In a robot's upper arms and neck, a servo turns the next link through this part. The bearings, not the servo, must carry the link. Distances run along the axis from the servo's face.

- Two 25 × 37 × 7 bearings sit at 7 to 14 and 27 to 34, with a loose sleeve between their inner rings. These rings are 28.8 mm outside. The housing ends at 34.
- Servo horn: its face is at 3. Two holes for 4 mm pins, 6 mm deep, lie on a 16 mm circle. The drive must pass no thrust.
- Next link: a flat base at 67, with four 4.5 mm holes on a 34 mm circle.
- Torque 6 N·m steady and 14 N·m peak; bending 4 N·m.
- Turns ±60°. Weight counts, as the arm has to lift it.

Each robot takes three, so 60 a year.

Weight counts and the stresses are low except at the drive pins, so I turn it from 6061-T6 bar. A shoulder of 28.5 mm at 34 stops the outer bearing and stays just inside its inner ring. A circlip groove ending at 7 holds the other bearing, so rings and sleeve sit captive between the two.

The end stops at 3.5, half a millimetre short of the horn. Only two pins cross that gap, and they slide in the horn, so no thrust gets through. At 14 N·m each pin carries 14 / 0.016 = 875 N. With 6.5 mm of a 4 mm pin in the aluminium, that presses with 34 MPa on average. The pin also tips, as the horn holds 5 mm of it and pushes about 3 mm out from the spindle's end. So the hole's mouth sees 34 × (4 + 6 × 3 / 6.5) = 230 MPa at peak, and about 100 MPa at 6 N·m. The bar yields at 240 MPa or more, so it holds, but with little to spare at peak. The holes are 9 mm deep.

The flange is 42 mm across and 7 mm thick, with four M4 threads right through. A 23 mm bore from that end saves about 30 g. It stops at 38, short of both bearings. Only the two pin holes run in under the first one, to 12.5, with 2.5 mm of wall outside them.

The model, in FreeCAD:

```python
"""Twist spindle."""

import math
import FreeCAD as App
import Part
from FreeCAD import Vector

LEAD_IN = 0.5
Z = Vector(0, 0, 1)


def ring_of(diameter, count, start=0):
    turns = [math.radians(start + 360 * k / count) for k in range(count)]
    return [(diameter / 2 * math.cos(t), diameter / 2 * math.sin(t)) for t in turns]


def level(z, points):
    return [Vector(x, y, z) for x, y in points]


def drill(shape, places, out, d, depth):
    return shape.cut([Part.makeCylinder(d / 2, depth, p, -out) for p in places])


def turn(profile):
    """Revolves an outline of (radius, z)."""
    points = [Vector(r, 0, z) for r, z in profile]
    half = Part.Face(Part.makePolygon(points + points[:1]))
    return half.revolve(Vector(0, 0, 0), Z, 360)


BEARINGS = {"6805": (25, 28.8, 37, 7)}  # bore, inner ring, outside, width
SHAFT_GRIP = 0.01
CIRCLIPS = {25: (23.9, 1.2, 3, 4.4)}  # DIN 471: groove, thickness, width, lugs
MEDIUM = {"circle": 16, "pilot": 4}
HORN_HIGH = 3
DRIVE_PINS = ring_of(MEDIUM["circle"], 2)
TWIST_BLOCK = (56, 46, 34)
TWIST_OUT = 67
TWIST_BEARINGS = (7, TWIST_BLOCK[2] - BEARINGS["6805"][3])
SPINDLE_FLANGE, SPINDLE_FLANGE_T, SPINDLE_HOLES, SPINDLE_SEAT, SPINDLE_BORE = 42, 7, ring_of(34, 4, 45), 38, 23
SPINDLE_END, DRIVE_PIN_DEEP = HORN_HIGH + 0.5, 9  # it stands clear of the horn, and two pins slide in that


def twist_spindle_profile():
    bore, inner = BEARINGS["6805"][:2]
    r, neck, rim, back = (bore + SHAFT_GRIP) / 2, inner / 2 - 0.15, SPINDLE_FLANGE / 2, TWIST_OUT - SPINDLE_FLANGE_T
    (seat, clip), low = CIRCLIPS[25][:2], TWIST_BEARINGS[0]
    return [(r - LEAD_IN, SPINDLE_END), (r, SPINDLE_END + LEAD_IN), (r, low - clip - 0.1), (seat / 2, low - clip - 0.1), (seat / 2, low), (r, low),
            (r, TWIST_BLOCK[2]), (neck, TWIST_BLOCK[2]), (neck, back), (rim - LEAD_IN, back), (rim, back + LEAD_IN), (rim, TWIST_OUT)]


spindle = turn([(0, SPINDLE_END), *twist_spindle_profile(), (SPINDLE_BORE / 2, TWIST_OUT), (SPINDLE_BORE / 2, SPINDLE_SEAT), (0, SPINDLE_SEAT)])
spindle = drill(spindle, level(SPINDLE_END, DRIVE_PINS), -Z, MEDIUM["pilot"], DRIVE_PIN_DEEP)
spindle = drill(spindle, level(TWIST_OUT, SPINDLE_HOLES), Z, 4, SPINDLE_FLANGE_T)

result = spindle
Part.show(result)
```
